A small outdoor vehicle has a shallow box chassis, and this cross wall keeps its two side plates square. One part serves all four positions in the box; 20 are needed a year. Datum: middle of the lower edge, x across.

- Side plates: inner faces 370 mm apart, with M5 clearance holes 20 and 60 mm up.
- Floor sheet below: M5 clearance holes at x = 0 and ±165.
- Cover sheets 81 mm above the floor: M5 clearance holes at x = ±92.5 in two positions and ±40 in the other two.
- All these holes lie in one upright plane.
- Cable bundles pass at floor level on both sides of the middle, each needing 110 × 50 mm.
- Load: the wheels put up to 110 N·m into each side edge, about the vehicle's long axis.
- Inside a sealed box, but damp is possible.

Every neighbour is screwed to an edge, so the wall must be thick enough to tap. At 10 mm, an M5 thread leaves 2.5 mm of metal on each side. I profile it from 6061-T6 plate, 370 × 81 mm, and drill the edges in a jig.

Two arches, 125 mm wide and 60 mm high, let the cables through at floor level. They leave legs of 35, 50 and 35 mm, which take the three floor screws.

Above them a 21 mm web remains. The top holes end about 17.5 mm down, points included, so they stay inside it. Web and floor work as a couple about 72 mm apart: 110 / 0.072 = 1,530 N, or about 12 MPa of direct stress in the web at a screw hole.

All four top threads are in every piece, so one part fits all positions.

CAD program (CadQuery, mm):

```python
"""Bulkhead. Y is up from the lower edge, and one face lies on z = 0.

chassis_z, chassis_top and bulkhead_screw_zs are heights above the ground.
"""

import cadquery as cq

chassis_half = 205
side_t = 20
chassis_z, chassis_top, plate_t = 312, 396, 3
inside_half = chassis_half - side_t
wall_t, wall_h = 10, chassis_top - plate_t - chassis_z
bulkhead_screw_zs = (332, 372)
arch_xs, arch_h = (25, 150), 60  # cable ways
wall_top_x, lid_wall_x, wall_foot_xs = 92.5, 40, (-165, 0, 165)  # screws of the cover sheets, two positions each, and of the floor
pitch = {3: 0.5, 4: 0.7, 5: 0.8, 6: 1, 8: 1.25, 10: 1.5}
core = {3: 2.5, 4: 3.3, 5: 4.2, 6: 5, 8: 6.8, 10: 8.5}


def tapped(at, along, size, tap_depth):
    """The cutter of a tapped hole, with its drill point."""
    r, depth = core[size] / 2, tap_depth + 4 * pitch[size]
    cutter = (
        cq.Workplane("XZ")
        .polyline([(0, 0), (size / 2, 0), (size / 2, tap_depth), (r, tap_depth), (r, depth), (0, depth + 0.6 * r)])
        .close()
        .revolve(360, (0, 0, 0), (0, 1, 0))
    )
    return cutter.val().moved(cq.Plane(origin=at, normal=along).location)


def wall_taps(top_xs):
    return ([tapped((x, wall_h, wall_t / 2), (0, -1, 0), 5, 13) for x in top_xs]
            + [tapped((x, 0, wall_t / 2), (0, 1, 0), 5, 11) for x in wall_foot_xs])


bulkhead_taps = wall_taps((-wall_top_x, -lid_wall_x, lid_wall_x, wall_top_x)) + [
    tapped((side * inside_half, z - chassis_z, wall_t / 2), (-side, 0, 0), 5, 13) for side in (-1, 1) for z in bulkhead_screw_zs]

arches = (
    cq.Workplane("XY")
    .pushPoints([(side * sum(arch_xs) / 2, 0) for side in (-1, 1)])
    .rect(arch_xs[1] - arch_xs[0], 2 * arch_h)
    .extrude(wall_t)
    .edges("|Z")
    .fillet(15)
)

result = (
    cq.Workplane("XY")
    .box(2 * inside_half, wall_h, wall_t, centered=(True, False, False))
    .cut(arches)
)
for tap in bulkhead_taps:
    result = result.cut(cq.Workplane(obj=tap))
```
